A three-pole breaker for 660 V must open and close all its contacts together. One insulating bar links them, driven through the middle pole only. Sizes run from its axis, with the contacts closed.

- Poles: 36 mm apart.
- Carriers: one steel U a pole, 14.4 mm wide with 3 mm outer bends. Its web lies 9.5 mm in front of the axis and takes an M4 screw 2 mm above it.
- Bearings: 16.2 mm slots, between 18.1 and 22.6 mm either side of the middle.
- Braids: 14 mm wide, passing as near as 3 mm behind the axis at each pole.
- Swing: 28°.
- Load: each contact pushes 51.5 mm above the axis, with 35 N closed and about 50 N in a fault.
- Stiffness: of 3.3 mm contact overtravel, the outer poles should keep about 2 mm.
- Side walls: 51.5 mm either side of the middle.
- Heaters: 18 mm wide, one a pole. They end 9.5 mm below the axis and reach 125 °C.
- Lower links: two steel links, 9 mm wide, drive the middle carrier by a pin 22 mm above the axis. Their front ends lie 25 mm in front of the axis and 15 mm above it; with the contacts open and the mechanism latched, 28 mm in front and about level with it.
- Volume: 30,000 a year.

Twist matters most. The drive acts on the middle pole, so each outer contact turns its end of the bar with up to 2.6 N m (50 N × 51.5 mm). One degree of twist would cost an outer contact 0.9 mm of its overtravel.

BMC insulates the poles from each other, does not melt beside the heaters, and moulds in one shot at this volume.

- Each carrier sits in a seat 9.5 mm deep that fits closely round its cheeks, so it cannot turn about its one screw. The seat is 14.65 mm wide at its mouth and narrows with the draft.
- Seats and braids cut away the round bar at each pole. A bridge 10 mm thick in front of the carrier makes up for it.
- Behind the axis the bar is cut away over about 18 mm, because a full 8 mm radius would hit the braid.
- The 16 mm journals lie between the blocks. The mould parts through their axis, so nothing is undercut.
- The blocks' front edges are bevelled.

CAD program (OpenSCAD, mm):

```openscad
// Crossbar. Each carrier is keyed by its cheeks in a deep seat; the bridge over the middle one bears the outer poles' contact forces.

$fn = 96;

WIDTH = 112;
DRAFT = 0.5;
PITCH = 36;
POLES = [-PITCH, 0, PITCH];
BRAID_W = 14;
CARRIER_IN = 5.2;
CARRIER_WEB = -9.5;
CARRIER_SCREW = 2;
BRIDGE = -19.5;
JOURNAL_D = 16;
SHEET = 2;
eps = 0.01;

// A moulded block with rounded corners that narrows from y0 down to y1.
module pocket(x, width, z0, z1, y0, y1, radius = 1) {
    depth = y0 - y1;
    translate([x, y0, (z0 + z1) / 2])
        rotate([90, 0, 0])
            hull()
                for (i = [-1, 1], j = [-1, 1])
                    translate([i * (width / 2 - radius), j * ((z1 - z0) / 2 - radius), 0])
                        cylinder(h = depth, r1 = radius, r2 = radius - depth * tan(DRAFT));
}

// A moulded hole that narrows from y0 up to y1, open at both ends.
module bore(x, z, size, y0, y1) {
    depth = y1 - y0;
    translate([x, y0 - eps, z])
        rotate([-90, 0, 0])
            cylinder(h = depth + 2 * eps,
                     r1 = size / 2 + eps * tan(DRAFT),
                     r2 = size / 2 - (depth + eps) * tan(DRAFT));
}

module drill_x(diameter, depth) {
    rotate([0, 90, 0])
        cylinder(h = depth, d = diameter, center = true);
}

module carrier_seat(radius = 2.5) {
    half = CARRIER_IN + SHEET + 0.25 / 2;
    y = CARRIER_WEB + radius;
    x = half + y * tan(DRAFT) - radius / cos(DRAFT);
    linear_extrude(height = 24, center = true)
        hull() {
            translate([-half, 0])
                square([2 * half, eps]);
            for (side = [-1, 1])
                translate([side * x, y])
                    circle(r = radius);
        }
}

module bevels() {
    // clear of heaters and lower links
    rotate([90, 0, 90])
        linear_extrude(height = 2 * WIDTH, center = true)
            polygon([[1, -9.5], [-15.5, -3], [BRIDGE, -2.5], [BRIDGE, 7], [-10.5, 11], [1, 11]]);
}

difference() {
    union() {
        intersection() {
            for (i = [0 : 2])
                pocket(POLES[i], [25, 33, 25][i], -8.3, 8.8, 0, BRIDGE);
            bevels();
        }
        drill_x(JOURNAL_D, 2 * PITCH);
    }
    for (x = POLES) {
        pocket(x, BRAID_W + 4, -12, 12, JOURNAL_D, 0);
        bore(x, CARRIER_SCREW, 4.5, BRIDGE, CARRIER_WEB);
        translate([x, 0, 0])
            carrier_seat();
    }
}
```
